- Fixed foot of a welding robot: carries its first, vertical joint and takes in all cables.
- Datum: joint axis and mounting face; x forward, z up, mm.
- Pedestal: M16 threads at (±140, ±140), opening Ø200.
- Reducer, from above: Ø150 spigot 3 deep, face at z 74, ten M10 on Ø120, Ø10 pin at (60, 0). Its turning case is Ø222.
- Turning skirt above: underside z 148, Ø352. Its pinion housing hangs into the drum, down to z 122, and sweeps Ø280.
- Cable tube on the axis: flange Ø62 × 3 under the reducer.
- Stop pin Ø20 at (−166, 0), held below z 100, free to bend 24 sideways; 22 kN at z 143.
- Connector plate 210 × 116 at x −320.
- Battery lid 120 × 128 at z 132, centred at x −248.
- Three cable clamps underneath at x −164, y 0 and ±38.
- Load: 0.9 kN·m twist, 3 kN·m overturning, 5 once in a crash.
- Dusty; 400 yearly.

This piece doesn't move, so its weight costs no motor torque. Cast iron gives stiffness cheaply, and sand casting suits 400 a year and a hollow shape with a box on its tail.

A drum rises to z 143, 5 mm under the turning skirt. Inside it a deck carries the reducer: 21 mm thick under it, 18 where the screw heads sit, and 14 outside Ø176. The ten screws come from below, and at 40 kN each they hold 10 × 40 × 0.15 × 0.06 = 3.6 kN·m by friction, four times the twist.

The foot is 340 mm square and 25 mm thick, with ribs running from the drum to the corners, where the bolts pull: two to each front corner, and one to each rear corner, where the tail box takes the other's place. The tail box is open at the rear for the connectors and on top for the battery.

The drum's drain hole sits at z 72, close above the floor round the reducer at z 67. With its screw out, it leaves 1.6 mm of liquid. At z 88 liquid would stand 17 mm deep before it ran out, 7 mm over the rim of the reducer's seat.

The stop pin's hole is 37 mm deep at the bottom of a milled well, 68 mm long, which gives the pin its 24 mm each way. Deck bore, spigot and tube seat are machined from one side, so they share one axis.

The model, in build123d:

```python
"""Base."""

import math
from collections import namedtuple
from functools import cache
from build123d import *

MIDDLE = (0, 0)
STOCK = 3  # on the machined faces of castings
DRAFT = 1.5
LEAD_IN = 0.6


def polar(centre, radius, angle):
    return (centre[0] + radius * math.cos(math.radians(angle)), centre[1] + radius * math.sin(math.radians(angle)))


def ring(centre, circle, count, start=0):
    return [polar(centre, circle / 2, start + 360 * k / count) for k in range(count)]


BASE_R, BASE_H, FOOT, FOOT_H, ANCHOR = 157, 143, 170, 25, 140
DECK_UNDER, DECK = 56, 74  # the J1 carrier stands on the deck
TAIL_X, TAIL_W, TAIL_H = -320, 108, 132  # connector box


def spot(axis, u, v, w):
    return Vector(*{"X": (w, u, v), "Y": (u, w, v), "Z": (u, v, w)}[axis[-1]])


def corners(points, inset=0):
    """For each corner of an outline that is drawn in by inset: where its arc starts, its middle, its end, and its signed radius."""
    found = []
    for before, here, after in zip(points[-1:] + points[:-1], points, points[1:] + points[:1]):
        p = complex(*here[:2])
        a, b = p - complex(*before[:2]), complex(*after[:2]) - p
        a, b = a / abs(a), b / abs(b)
        turn = math.atan2((b / a).imag, (b / a).real)
        inward = 1j * (a + b) / abs(a + b)
        p += inward * inset / math.cos(turn / 2)
        r = math.copysign(max(here[2] - inset * math.copysign(1, turn), 0.5), turn) if here[2:] and here[2] else 0
        reach = r * math.tan(turn / 2)
        found.append((p - a * reach, p + inward * r * (1 / math.cos(turn / 2) - 1), p + b * reach, r))
    return found


def outline(axis, points, w, inset=0):
    arcs = [[spot(axis, p.real, p.imag, w) for p in arc[:3]] for arc in corners(points, inset)]
    edges = []
    for (start, middle, end), following in zip(arcs, arcs[1:] + arcs[:1]):
        if (end - start).length > 1e-6:
            edges.append(Edge.make_three_point_arc(start, middle, end))
        if (following[0] - end).length > 1e-6:
            edges.append(Edge.make_line(end, following[0]))
    return Wire(edges)


def rect(u0, u1, v0, v1, r=0):
    return [(u0, v0, r), (u1, v0, r), (u1, v1, r), (u0, v1, r)]


def swung(points, angle, centre=MIDDLE):
    """An outline or a list of places, turned about its origin and set down at centre."""
    turned = [complex(*p[:2]) * complex(*polar(MIDDLE, 1, angle)) + complex(*centre) for p in points]
    return [(q.real, q.imag, *p[2:]) for p, q in zip(points, turned)]


def pad(axis, points, a, b, draft=0, edge=0):
    """An outline at level a, extruded to b with draft, and rounded there."""
    with BuildPart() as solid:
        if draft:
            loft([Face(outline(axis, points, a)), Face(outline(axis, points, b, abs(b - a) * math.tan(math.radians(draft))))], ruled=True)
        else:
            extrude(Face(outline(axis, points, a)), amount=abs(b - a), dir=spot(axis, 0, 0, b - a).normalized())
        if edge:
            fillet(solid.faces().sort_by(Axis((0, 0, 0), spot(axis, 0, 0, b - a)))[-1].edges(), edge)
    return solid.part


def spun(axis, centre, profile):
    """A profile of corners (radius, w, rounding), revolved about the axis through centre."""
    flat = outline("Y", profile, 0)
    frame = Plane(spot(axis, *centre, 0), x_dir=spot(axis, -0.6, -0.8, 0), z_dir=spot(axis, 0, 0, 1))
    with BuildPart() as solid:
        revolve(frame * Face(flat), Axis(frame.origin, frame.z_dir))
    return solid.part


def blend(form, solid, radius, above=-math.inf):
    """Adds a solid to the form that is being built, with a fillet wherever the two meet above that height."""
    add(solid)
    fillet([e for e in form.edges(Select.NEW) if e.center().Z > above], radius)


Cut = namedtuple("Cut", "kind name side where d top floor pitch", defaults=[0])
PITCH = {3: 0.5, 4: 0.7, 5: 0.8, 6: 1, 8: 1.25, 10: 1.5, 12: 1.75, 16: 2}
CLEAR = {3: 3.4, 4: 4.5, 5: 5.5, 6: 6.6, 8: 9, 10: 11, 12: 13.5, 16: 18}
HEAD = {3: 5.5, 4: 7, 5: 8.5, 6: 10, 8: 13, 10: 16, 12: 18}
FLARE = 30  # degrees a side


def face(name, side, points, top, floor):
    return Cut("face", name, side, points, 0, top, floor)


def pocket(name, side, points, top, floor):
    return Cut("pocket", name, side, points, 0, top, floor)


def sink(name, side, places, d, top, floor):
    return Cut("sink", name, side, places, d, top, floor)


def bore(name, side, centre, d, top, floor):
    """A fine-bored seat with a lead-in."""
    return Cut("bore", name, side, [centre], d, top, floor)


def drill(name, side, places, d, top, floor):
    return Cut("drill", name, side, places, d, top, floor)


def ream(name, side, places, d, top, floor):
    return Cut("ream", name, side, places, d, top, floor)


def tap(name, side, places, d, top, depth, pitch=None):
    return Cut("tap", name, side, places, d, top, top - depth * (1 if side[0] == "+" else -1), pitch or PITCH[d])


def tap_drill(cut):
    return round(cut.d - cut.pitch + 0.001, 1)


def cutters(cuts):
    """The solids that a list of machined features takes away."""
    solids = []
    for cut in cuts:
        out, r = 1 if cut.side[0] == "+" else -1, cut.d / 2
        if not cut.d:
            solids.append(pad(cut.side, cut.where, cut.floor, cut.top + out))
            continue
        profile = [(r, cut.top + out / 2), (r, cut.floor), (0, cut.floor)]
        if cut.kind == "bore":
            profile[:1] = [(r + LEAD_IN + 0.1, cut.top + out * 0.1), (r, cut.top - out * LEAD_IN)]
        if cut.kind == "drill":
            profile[-1] = (0, cut.floor - out * r * math.tan(math.radians(20)))
        if cut.kind == "back":
            profile[0] = (r, cut.top)
        if cut.kind == "flare":
            slope = math.tan(math.radians(FLARE))
            profile[:2] = [(r - slope, cut.top + out), (r + slope * abs(cut.top - cut.floor), cut.floor)]
        if cut.kind == "tap":
            core, end = tap_drill(cut) / 2, cut.floor - out * 2 * cut.pitch
            profile[-1:] = [(core, cut.floor), (core, end), (0, end - out * core * math.tan(math.radians(20)))]
        shape = spun(cut.side, MIDDLE, [(0, profile[0][1]), *profile])
        solids += [Pos(spot(cut.side, *place, 0)) * shape for place in cut.where]
    return solids


Cycloid = namedtuple("Cycloid", "bought ratio od flange nose pilot depth case_holes case_screw carrier out carrier_holes carrier_screw tube sleeve grams")
CYCLOIDS = {
    "J1": Cycloid("hollow cycloidal reducer 222, 32.5 to 1, 490 N m", 32.5, 222, 20, 20, 182, 18, ring(MIDDLE, 204, 8, 22.5), 10, 150, 46,
                  ring(MIDDLE, 120, 10, 18), 10, 50, 27, 14600),
    "J2": Cycloid("cycloidal reducer 172, 141 to 1, 600 N m", 141, 172, 26, 0, 136, 32, ring(MIDDLE, 155, 12, 15), 8, 122, 31, ring(MIDDLE, 96, 8, 22.5), 12, 0,
                  0, 8900),
    "J7": Cycloid("hollow cycloidal reducer 140, 75 to 1, 180 N m", 75, 140, 22, 0, 112, 22, ring(MIDDLE, 126, 8, 22.5), 6, 98, 27,
                  [polar(MIDDLE, 36, a + b) for a in (0, 180) for b in (-27, 0, 27)], 8, 40, 29, 4600),
    "J3": Cycloid("cycloidal reducer 134, 121 to 1, 245 N m", 121, 134, 20, 0, 104, 28, ring(MIDDLE, 120, 8, 22.5), 6, 92, 25, ring(MIDDLE, 66, 6), 10, 0, 0,
                  3800)}
SPIGOT = 3  # how deep a carrier sits in its link
PIN_D = 10


def pin_holes(c):
    """A carrier's two dowel holes, in the widest gaps of its bolt circle."""
    pairs = [ring(MIDDLE, 2 * math.hypot(*c.carrier_holes[0]), 2, start) for start in (0, 90)]
    return max(pairs, key=lambda pair: round(min(math.dist(pair[0], hole) for hole in c.carrier_holes)))


Saddle = namedtuple("Saddle", "d rise screw")
SADDLES = {"Trunk saddle": Saddle(17, 11, 4), "Loom saddle": Saddle(14, 10, 4), "Conduit saddle": Saddle(21, 34, 5), "Sleeve saddle": Saddle(23, 13.5, 5),
           "Hose saddle": Saddle(12, 8, 4),
           "Branch saddle": Saddle(9, 7, 4), "Tall branch saddle": Saddle(9, 34, 4), "Lead saddle": Saddle(5, 5, 3), "Tall lead saddle": Saddle(5, 28, 3)}


def ears(saddle, centre=MIDDLE, along=0):
    """A saddle's two screws, when its cable runs at the angle along."""
    return ring(centre, saddle.d + 5 + HEAD[saddle.screw], 2, along + 90)


RIB_AT = 33.5
FOOT_CORNER = [(BASE_R - 1, 78, 20), (FOOT, 112, 8), (FOOT, 154, 8), (154, FOOT, 8), (112, FOOT, 8), (78, BASE_R - 1, 20)]


@cache
def base_form():
    with BuildPart() as form:
        add(pad("Z", [p for k in range(4) for p in swung(FOOT_CORNER, 90 * k)], -STOCK, FOOT_H, DRAFT, 3))
        blend(form, spun("Z", MIDDLE, [(0, -STOCK), (BASE_R + 1, -STOCK), (BASE_R - 3, BASE_H, 3), (0, BASE_H)]), 5, above=0)
        with BuildPart(mode=Mode.PRIVATE) as rib:  # two run out to each foot
            add(pad("Y", [(125, 10), (188, 10), (188, 22), (125, 76)], -5.5, 5.5))
            fillet([e for e in rib.edges() if 0.1 < abs(e.tangent_at().Z) < 0.9], 3)
        add([Rot(0, 0, angle) * Pos(0, side * RIB_AT, 0) * rib.part for side in (-1, 1) for angle in (45, 135, 225, 315)])
        add(pad("Z", rect(TAIL_X - 2 * STOCK, -100, -TAIL_W - 2, TAIL_W + 2, 5), 2, TAIL_H + STOCK, DRAFT, 6))
        for angle in (0, 90, 270):  # datum pads
            add(pad("Z", swung(rect(140, BASE_R + 6, -13, 13, 2), angle), -STOCK, FOOT_H + 2, DRAFT, 1.5))
    return form.part


J1_ZERO_AT = 125
Casting = namedtuple("Casting", "form rooms cuts")


def carrier_pin(joint, centre):
    return swung(pin_holes(CYCLOIDS[joint])[:1], 0, centre)


ZERO_GAUGE = 5
J1_ZERO = polar(MIDDLE, 149, J1_ZERO_AT)
ANCHOR_SEAT, ANCHORS = FOOT_H - 2, [(u, v) for u in (-ANCHOR, ANCHOR) for v in (-ANCHOR, ANCHOR)]
BRIDGE, BASE_TRUNK, BASE_WELD, BASE_BRANCH = 50, (-164, 38), (-164, 0), (-164, -38)
PLATE_SCREWS = [(y, z) for y in (12 - TAIL_W, TAIL_W - 12) for z in (18, 66, 114)]
LID_SCREWS = [(x, y) for x in (-296, -200) for y in (-57, 57)]
EARTH_STUD, EARTH_SEAT = (-280, 20), 7.5
DRUM_SCREW, DRUM_SCREW_Y = (0, 72), -154  # it shuts a drain hole in the drum, close above the floor at 67
J1_STOP = (-166, 0)
STOP_D = 20
STOP_FOOT = 64
STOP_WELL = 100
TUBE_FLANGE, CABLE_WAY = {"J1": 62, "J7": 58}, 52


def base_rooms():
    return [spun("Z", MIDDLE, [(0, -30), (146, -30), (145, DECK_UNDER - STOCK, 8), (22, DECK_UNDER - STOCK), (22, DECK + 2 * STOCK), (86, DECK + 2 * STOCK),
                               (88, 67, 5), (144, 67, 8), (144, 170), (0, 170)]),
            pad("X", rect(11 - TAIL_W, TAIL_W - 11, 8, 121, 8), TAIL_X + 12, -182), pad("X", rect(-66, 66, -30, BRIDGE - STOCK, 8), -186, -120),
            pad("X", rect(21 - TAIL_W, TAIL_W - 21, 22, 110, 8), TAIL_X - 30, TAIL_X + 20), pad("Z", rect(-294, -202, -50, 50, 8), 110, 170)]


BASE = Casting(base_form, base_rooms, [
    sink("deck", "+Z", [MIDDLE], 184, DECK + 2 * STOCK, DECK + SPIGOT),
    bore("carrier seat", "+Z", MIDDLE, CYCLOIDS["J1"].carrier, DECK + SPIGOT, DECK),
    bore("guard tube seat", "+Z", MIDDLE, TUBE_FLANGE["J1"], DECK, DECK - 3),
    sink("cable way", "+Z", [MIDDLE], CABLE_WAY, DECK - 3, DECK_UNDER - 4), ream("carrier dowel", "+Z", carrier_pin("J1", MIDDLE), PIN_D, DECK, DECK - 11),
    drill("carrier screws", "+Z", CYCLOIDS["J1"].carrier_holes, CLEAR[10], DECK, DECK_UNDER - 1),
    sink("anchor seats", "+Z", ANCHORS, 33, FOOT_H + 3, ANCHOR_SEAT), drill("anchor holes", "+Z", ANCHORS, CLEAR[16], ANCHOR_SEAT, -1),
    pocket("lid seat", "+Z", rect(TAIL_X - 14, -155, -TAIL_W - 8, TAIL_W + 8, 10), TAIL_H + STOCK, TAIL_H),
    tap("lid screws", "+Z", LID_SCREWS, 4, TAIL_H, 13),
    pocket("well of the stop pin", "+Z", swung(rect(-11, 11, -34, 34, 8), 0, J1_STOP), TAIL_H, STOP_WELL),
    ream("stop pin", "+Z", [J1_STOP], STOP_D, STOP_WELL, STOP_FOOT - 1), ream("zero hole", "+Z", [J1_ZERO], ZERO_GAUGE, BASE_H, BASE_H - 12),
    sink("earth seat", "+Z", [EARTH_STUD], 20, EARTH_SEAT + 2, EARTH_SEAT),
    face("mounting face", "-Z", rect(-FOOT - 4, FOOT + 4, -FOOT - 4, FOOT + 4), -STOCK, 0),
    sink("seats of the carrier screws", "-Z", CYCLOIDS["J1"].carrier_holes, 20, DECK_UNDER - STOCK, DECK_UNDER),
    pocket("saddle seats", "-Z", rect(-184, -140, -58, 58, 10), BRIDGE - STOCK, BRIDGE),
    tap("trunk saddles", "-Z", [p for c in (BASE_TRUNK, BASE_WELD) for p in ears(SADDLES["Trunk saddle"], c)], 4, BRIDGE, 9),
    tap("hose saddle", "-Z", ears(SADDLES["Hose saddle"], BASE_BRANCH), 4, BRIDGE, 9), tap("earth stud", "-Z", [EARTH_STUD], 5, 2, 8),
    face("connector face", "-X", rect(-TAIL_W - 5, TAIL_W + 5, -4, TAIL_H + 4), TAIL_X - 2 * STOCK, TAIL_X),
    tap("plate screws", "-X", PLATE_SCREWS, 5, TAIL_X, 14),
    sink("screw seat", "-Y", [DRUM_SCREW], 15, -BASE_R, DRUM_SCREW_Y), tap("drain hole", "-Y", [DRUM_SCREW], 8, DRUM_SCREW_Y, 13)])
form = BASE.form()
rooms = BASE.rooms()
cuts = BASE.cuts

with BuildPart() as piece:
    add(form)
    for room in rooms:
        add(room, mode=Mode.SUBTRACT)
    for cut in cuts:
        add(cutters([cut]), mode=Mode.SUBTRACT, clean=False)

result = piece.part
```
